This part closes the oil-filled gear casing on a robot's elbow and carries the rear ends of two pinion shafts. From the forearm axis, in the rim's plane (y, z), the casing's outline wraps circles of radius 194 at (0, 0), 183 at (-10, 34), 113 at (-268, 88) and 85 at (-296, -12). Roller bearings of 47 x 14 at (-281, 79) and 62 x 16 at (-172, 82) start 27 mm behind the rim; the gears reach 24. They press with up to 4.5 and 12 kN, and their centres must hold within 0.02 mm. A 110 x 130 x 12 lip seal on the forearm axis also starts at 27, round a 110 sleeve. Outside, a cable clamp with two M6 screws 40 apart, on a line at 120 degrees from +y toward +z, sits at (-122, -74), 49 mm behind the rim. Oil is filled from this side. 1,000 a year.

The cover is a bearing plate, so its position matters more than its strength. It lies metal to metal on the rim between a dowel and a diamond pin; a flat gasket would let it shift. An O-ring in a 3 x 2 mm groove, inside the ring of eighteen M8 screws, seals it.

A356, sand cast and milled, saves weight at the elbow. The larger bearing presses with 12,000 / (62 x 16) = 12 MPa, which aluminium bears easily.

The wall is 10 mm thick and the rim 23 wide, for screws and groove side by side. Bosses to 51 mm behind the rim surround both bearings and the seal. The bearing seats are blind, so no oil leaves there, and 0.4 mm deeper than the bearings to give them end float. Seats and pin holes are bored in one set-up, which holds the centres.

Two threaded bosses take M20 oil plugs, and one oblong pad carries the clamp.

The model, in build123d:

```python
"""Gear cover. x runs to the rear along the forearm axis, and the rim lies at x = 185."""

import math
from functools import cache
from typing import NamedTuple
from build123d import *

STOCK = 3  # on the castings' machined faces
PITCH = {3: 0.5, 4: 0.7, 5: 0.8, 6: 1, 8: 1.25, 10: 1.5, 12: 1.75, 16: 2, 20: 2.5}
TAP_DRILL = {3: 2.5, 4: 3.3, 5: 4.2, 6: 5, 8: 6.8, 10: 8.5, 12: 10.2, 16: 14, 20: 17.5}
CLEARANCE = {3: 3.4, 4: 4.5, 5: 5.5, 6: 6.6, 8: 9, 10: 11, 12: 13.5, 16: 17.5, 20: 22}
PLUG, PLUG_PITCH, PLUG_THREAD, PLUG_SPOT = 20, 1.5, 12, 30  # ISO 9974-1: the plug's captive seal lies on a flat spot face
SPOT_DEPTH = 2
DRILL_POINT = 0.3  # of the diameter, at 118 degrees
DOWEL = 10
CENTRE = ((0, 0),)


def point(axis, spot, height):
    u, v = spot
    return Vector(*{"x": (height, u, v), "y": (u, height, v), "z": (u, v, height)}[axis])


def toward(way):
    """The unit vector of a way such as "-y"."""
    return point(way[1], (0, 0), 1 if way[0] == "+" else -1)


def facing(way, height, spot=(0, 0)):
    return Plane(point(way[1], spot, height), x_dir=point(way[1], (1, 0), 0), z_dir=toward(way))


def polar(radius, angle, centre=(0, 0)):
    return centre[0] + radius * math.cos(math.radians(angle)), centre[1] + radius * math.sin(math.radians(angle))


def circle_of(diameter, angles, centre=(0, 0)):
    return [polar(diameter / 2, angle, centre) for angle in angles]


def belt_runs(wheels, grow=0):
    """The straight runs of a belt laid anticlockwise round wheels (u, v, r); r < 0 is a hollow corner."""
    runs = []
    for (u0, v0, r0), (u1, v1, r1) in zip(wheels, [*wheels[1:], wheels[0]]):
        out = math.degrees(math.atan2(v1 - v0, u1 - u0) - math.acos((r0 - r1) / math.hypot(u1 - u0, v1 - v0)))
        runs.append((polar(r0 + grow, out, (u0, v0)), polar(r1 + grow, out, (u1, v1)), out))
    return runs


def belt(axis, wheels, height, grow=0):
    """A face of lines and arcs round the wheels, grown by so much."""
    runs, edges = belt_runs(wheels, grow), []
    for (u, v, r), (_, arrive, before), (leave, end, after) in zip(wheels, [runs[-1], *runs], runs):
        if abs(r + grow) > 1e-6:
            wrap = (after - before) % 360 if r >= 0 else -((before - after) % 360)
            edges.append(Edge.make_three_point_arc(*(point(axis, p, height) for p in (arrive, polar(r + grow, before + wrap / 2, (u, v)), leave))))
        edges.append(Edge.make_line(point(axis, leave, height), point(axis, end, height)))
    return Face(Wire(edges))


def along_belt(wheels, grow, count, first=0.5):
    """Evenly spaced spots on a belt, to a tenth."""
    rim = belt("z", wheels, 0, grow).outer_wire()
    return [(round(p.X, 1), round(p.Y, 1)) for p in (rim.position_at((k + first) / count) for k in range(count))]


def slab(axis, wheels, *levels, mode=Mode.ADD):
    """Extrudes or lofts an outline through levels, each a height or (height, grow)."""
    levels = [level if isinstance(level, tuple) else (level, 0) for level in levels]
    if len(levels) == 2 and levels[0][1] == levels[1][1]:
        return extrude(belt(axis, wheels, *levels[0]), levels[1][0] - levels[0][0], dir=toward("+" + axis), mode=mode)
    return loft([belt(axis, wheels, *level) for level in levels], ruled=True, mode=mode)


def half_section(plane, profile):
    """The face of a profile (r, z) beside the plane's z axis; a third number rounds that corner."""
    at = lambda corner: plane.from_local_coords((corner[0], 0, corner[1]))
    face = Face(Wire.make_polygon([at(corner) for corner in profile]))
    for corner in (c for c in profile if len(c) > 2):
        face = face.fillet_2d(corner[2], [min(face.vertices(), key=lambda v: (Vector(v) - at(corner)).length)])
    return face


def spun(axis, profile, spot=(0, 0), mode=Mode.ADD, arc=(0, 360)):
    """Revolves a profile (radius, height), with rounded corners, about an axis through the spot."""
    plane = Plane(point(axis, spot, 0), x_dir=point(axis, polar(1, arc[0]), 0), z_dir=toward("+" + axis))
    return revolve(half_section(plane, profile), Axis(plane.origin, toward("-y" if axis == "y" else "+" + axis)), arc[1] - arc[0], mode=mode)


def posts(axis, spots, d, start, end, d_end=None, mode=Mode.ADD):
    """Round bosses from one height to another."""
    profile = [(0, start), (d / 2, start), ((d_end or d) / 2, end), (0, end)]
    add([Solid.revolve(half_section(p := facing("+" + axis, 0, spot), profile), 360, Axis(p.origin, p.z_dir)) for spot in spots], mode=mode)


def round_off(part, axis, end, radius):
    """Fillets the rim of the face at one end (0 or -1) of an axis."""
    fillet(part.faces().sort_by({"x": Axis.X, "y": Axis.Y, "z": Axis.Z}[axis])[end].outer_wire().edges(), radius)


class Holes(NamedTuple):
    """Drilled holes in the face that looks one way. kind: clear, tap, port (for a plug) or ream; a blind hole ends in the drill's point."""
    way: str
    face: float
    spots: list
    d: float
    depth: float
    kind: str = "clear"
    blind: bool = False
    over: float = 0  # metal above the face
    spot: float = 0  # diameter of the spot face that takes this metal off

    @property
    def pitch(self):
        return {"tap": PITCH.get(self.d), "port": PLUG_PITCH}.get(self.kind, 0)

    @property
    def drill(self):
        return {"clear": self.d, "tap": TAP_DRILL.get(self.d), "port": self.d - PLUG_PITCH, "ream": self.d - (0.1 if self.d <= 13 else 0.5)}[self.kind]

    @property
    def drilled(self):
        return self.depth + self.blind * (2 if self.kind == "ream" else 3 * self.pitch)

    def profile(self):
        r, core, step = self.d / 2, self.drill / 2, self.drilled if self.kind == "ream" else self.depth
        end = [(core, -step), (core, -self.drilled), (0, -self.drilled - DRILL_POINT * self.drill)] if self.blind else [(0, -step)]
        mouth = [(self.spot / 2, self.over), (self.spot / 2, 0), (r, 0)] if self.spot else [(r, self.over)]
        return list(dict.fromkeys([(0, self.over), *mouth, (r, -step), *end]))


def clear(way, face, spots, screw, depth, over=0):
    return Holes(way, face, spots, CLEARANCE[screw], depth, over=over)


def tapped(way, face, spots, screw, depth, blind=True, over=0):
    return Holes(way, face, spots, screw, depth, "tap", blind, over)


def spot_faced(holes, d):
    """The same holes, with their mouths in a flat that is sunk into the cast face."""
    return holes._replace(face=holes.face - SPOT_DEPTH * (1 if holes.way[0] == "+" else -1), depth=holes.depth - SPOT_DEPTH * (not holes.blind), over=SPOT_DEPTH, spot=d)


def port(way, face, spots, wall=None, spot=PLUG_SPOT):
    """The thread of a plug: blind, or through a wall. It has no spot face where the face is milled anyway, or where nothing lies behind the plug."""
    holes = Holes(way, face, spots, PLUG, wall or PLUG_THREAD + 3, "port", not wall)
    return spot_faced(holes, spot) if spot else holes


class Seat(NamedTuple):
    """A milled round face or bore, whose floor looks one way. cored: the diameter that is open before, at the wall and at the floor."""
    way: str
    floor: float
    d: float
    height: float
    spots: list = CENTRE
    cored: tuple = (0, 0)
    lead: float = None  # chamfer at the mouth of a fit

    def profile(self):
        mouth = [(self.d / 2, self.height - self.lead), (self.d / 2 + self.lead, self.height)] if self.lead else [(self.d / 2, self.height)]
        return [(0, 0), (self.d / 2, 0), *mouth, (0, self.height)]


def bored(way, face, d, depth, spots=CENTRE, shoulder=None, solid=False, lead=1):
    """A bore that fits, with a lead-in; shoulder: the cored diameter behind it."""
    wall = 0 if solid else round(d) - 2 * STOCK
    return Seat(way, face - depth * (1 if way[0] == "+" else -1), d, depth, spots, (wall, wall if shoulder is None else shoulder), lead)


class Flat(NamedTuple):
    """A milled flat inside an outline; width: that of its rim, if the middle is open."""
    way: str
    floor: float
    wheels: list
    width: float = 0
    height: float = STOCK


class Groove(NamedTuple):
    """A milled groove for an O-ring, so far inside an outline."""
    way: str
    face: float
    wheels: list
    inset: float
    width: float = 3
    depth: float = 2


def on(feature):
    """The places of a feature's spots, with z out of the face."""
    return [facing(feature.way, feature[1], spot).location for spot in feature.spots]


def machine(features):
    """Cuts seats, flats and holes out of the part being built."""
    tools = []
    for feature in features:
        if isinstance(feature, Flat):
            tools.append(Solid.extrude(belt(feature.way[1], feature.wheels, feature.floor), toward(feature.way) * feature.height))
        elif isinstance(feature, Groove):
            outer, inner = (belt(feature.way[1], feature.wheels, feature.face, side * feature.width / 2 - feature.inset) for side in (1, -1))
            tools.append(Solid.extrude(Face(outer.outer_wire(), [inner.outer_wire()]), toward(feature.way) * -feature.depth))
        else:
            tool = Solid.revolve(half_section(Plane.XY, feature.profile()), 360, Axis.Z)
            tools += [tool.moved(place) for place in on(feature)]
    if tools:
        add(tools, mode=Mode.SUBTRACT)


class Gear(NamedTuple):
    """An involute spur gear, 20 degrees, between two heights. Only its pitch radius is used here, to place the shafts."""
    module: float
    teeth: int
    start: float
    end: float
    backlash: float = 0.1  # off each tooth

    @property
    def pitch(self):
        return self.module * self.teeth / 2

    @property
    def tip(self):
        return self.pitch + self.module

    @property
    def root(self):
        return self.pitch - 1.25 * self.module


class Clamp(NamedTuple):
    """A DIN 3015 block clamp: it stands on z = 0, and its two screws squeeze a rubber insert on to the cables that run along x."""
    bore: float
    length: float
    height: float
    screws: float
    insert: str = None
    from_behind: bool = False  # the screws come through the wall into a tapped cover plate

    def holes(self, centre=(0, 0), turn=0):
        return circle_of(self.screws, (turn + 90, turn + 270), centre)

    @property
    def screw_holes(self):
        return clear("+z", self.height - CLAMP_PLATE * self.from_behind, self.holes(), 6, self.height - CLAMP_PLATE * self.from_behind)

    @property
    def threads(self):
        return tapped("+z", self.height, self.holes(), 6, CLAMP_PLATE, False)


CLAMP_PLATE = 8
CLAMPS = {"Base clamp": Clamp(52, 86, 66, 66, "Base insert"), "Riser clamp": Clamp(52, 86, 70, 66, "Base insert", True), "Harness clamp": Clamp(40, 71, 58, 52, "Arm insert"),
          "Arm clamp": Clamp(40, 71, 58, 52, "Arm insert", True), "Forearm clamp": Clamp(30, 59, 42, 40, "Forearm insert"), "Tilt clamp": Clamp(15, 42, 28, 26)}
CASING_RIM = 185
MOTOR_4 = (-290, 0)
CASING, CASING_WALL = [(0, 0, 194), (-10, 34, 183), (-268, 88, 113), (-296, -12, 85)], 23
REAR_SEAL_4 = (110, 130, 12)
FINE_LASH = 0.02
ROLLER_NIP = 0.015
ROLLER_BOSS = 34
MOTOR_PINION = Gear(1.5, 26, 32, 54, FINE_LASH)
WHEEL_A, PINION_A = Gear(1.5, 80, 143, 163, FINE_LASH), Gear(2, 17, 186, 209, FINE_LASH)
WHEEL_B, PINION_B = Gear(2, 92, 188, 208, FINE_LASH), Gear(3, 17, 147, 186, FINE_LASH)
WHEEL_4 = Gear(3, 110, 150, 186, FINE_LASH)
BEARING_A, BEARING_B, COVER_BEARINGS, END_FLOAT = (20, 47, 14), (30, 62, 16), 212, 0.4


def meeting(a, to_a, b, to_b):
    """The spot at those distances from two others, to the right of the line from a to b."""
    span = math.dist(a, b)
    return polar(to_a, math.degrees(math.atan2(b[1] - a[1], b[0] - a[0]) - math.acos((to_a**2 + span**2 - to_b**2) / (2 * to_a * span))), a)


SHAFT_B = polar(WHEEL_4.pitch + PINION_B.pitch, 154.5)
SHAFT_A = meeting(SHAFT_B, WHEEL_B.pitch + PINION_A.pitch, MOTOR_4, WHEEL_A.pitch + MOTOR_PINION.pitch)
ROLLER_SEATS = [(spot, outside, width) for spot, (_, outside, width) in ((SHAFT_A, BEARING_A), (SHAFT_B, BEARING_B))]
CASING_RIM_SPOTS = along_belt(CASING, -8.5, 20)
CASING_GROOVE = Groove("-x", CASING_RIM, CASING, 17.5)
CASING_DOWELS = [CASING_RIM_SPOTS[k] for k in (10, 17)]
CASING_SCREWS = [spot for spot in CASING_RIM_SPOTS if spot not in CASING_DOWELS]
GEAR_COVER_FACE, GEAR_COVER_BACK, GEAR_COVER_BOSS, GEAR_COVER_SEAT = CASING_RIM, 222, 236, 207
COVER_CLAMP, COVER_CLAMP_TURN, COVER_PAD = (-122, -74), 30, 234
COVER_PLUGS, COVER_PLUG_BOSS = [(90, 95), (-182, -76)], 229


@cache
def gear_cover_body():
    with BuildPart() as cover:
        slab("x", CASING, GEAR_COVER_FACE - STOCK, (GEAR_COVER_BACK, -2))
        round_off(cover, "x", -1, 12)
        slab("x", [(*spot, 15) for spot in CLAMPS["Forearm clamp"].holes(COVER_CLAMP, COVER_CLAMP_TURN)], (GEAR_COVER_BACK - 1, 1), COVER_PAD)
        posts("x", COVER_PLUGS, PLUG_SPOT + 8, GEAR_COVER_BACK - 1, COVER_PLUG_BOSS, PLUG_SPOT + 6)
        for spot, d in (((0, 0), REAR_SEAL_4[1] + 28), *((spot, d + ROLLER_BOSS + 2) for spot, d, _ in ROLLER_SEATS)):
            spun("x", [(0, GEAR_COVER_BACK - 1), (d / 2 + 2, GEAR_COVER_BACK - 1), (d / 2, GEAR_COVER_BOSS, 4), (0, GEAR_COVER_BOSS)], spot)
    return cover.part


@cache
def gear_cover_room():
    with BuildPart() as room:
        slab("x", CASING, (GEAR_COVER_FACE - STOCK, -CASING_WALL), (COVER_BEARINGS, -CASING_WALL - 1))
        spun("x", [(0, COVER_BEARINGS), (REAR_SEAL_4[0] / 2 + 3, COVER_BEARINGS), (REAR_SEAL_4[0] / 2 + 2, GEAR_COVER_BOSS), (0, GEAR_COVER_BOSS)])
    return room.part


GEAR_COVER_PLUGS = port("+x", COVER_PLUG_BOSS, COVER_PLUGS, COVER_PLUG_BOSS - COVER_BEARINGS)
GEAR_COVER_INSIDE = [Flat("-x", GEAR_COVER_FACE, [(u, v, r + 2) for u, v, r in CASING], CASING_WALL + 4), CASING_GROOVE,
                     bored("-x", COVER_BEARINGS, REAR_SEAL_4[1], REAR_SEAL_4[2], shoulder=REAR_SEAL_4[0])._replace(cored=(REAR_SEAL_4[0],) * 2),
                     *(seat for spot, d, width in ROLLER_SEATS for seat in
                       (bored("-x", COVER_BEARINGS, d - ROLLER_NIP, width + END_FLOAT, [spot], solid=True), Seat("-x", COVER_BEARINGS + width + END_FLOAT + 1, d - 8, 1, [spot]))),
                     bored("-x", GEAR_COVER_FACE, DOWEL, 17, CASING_DOWELS, solid=True, lead=0.5)]
GEAR_COVER_OUTSIDE = [Seat("+x", GEAR_COVER_SEAT, 18, GEAR_COVER_BACK - GEAR_COVER_SEAT, CASING_SCREWS)]
GEAR_COVER_SCREWS = clear("+x", GEAR_COVER_SEAT, CASING_SCREWS, 8, GEAR_COVER_SEAT - GEAR_COVER_FACE)
GEAR_COVER_HOLES = [GEAR_COVER_SCREWS, tapped("+x", COVER_PAD, CLAMPS["Forearm clamp"].holes(COVER_CLAMP, COVER_CLAMP_TURN), 6, 11)]
body = gear_cover_body()
room = gear_cover_room()
features = [GEAR_COVER_PLUGS, *GEAR_COVER_INSIDE, *GEAR_COVER_OUTSIDE, *GEAR_COVER_HOLES]

with BuildPart() as piece:
    add(body)
    add(room, mode=Mode.SUBTRACT)
    machine(features)

result = piece.part
```
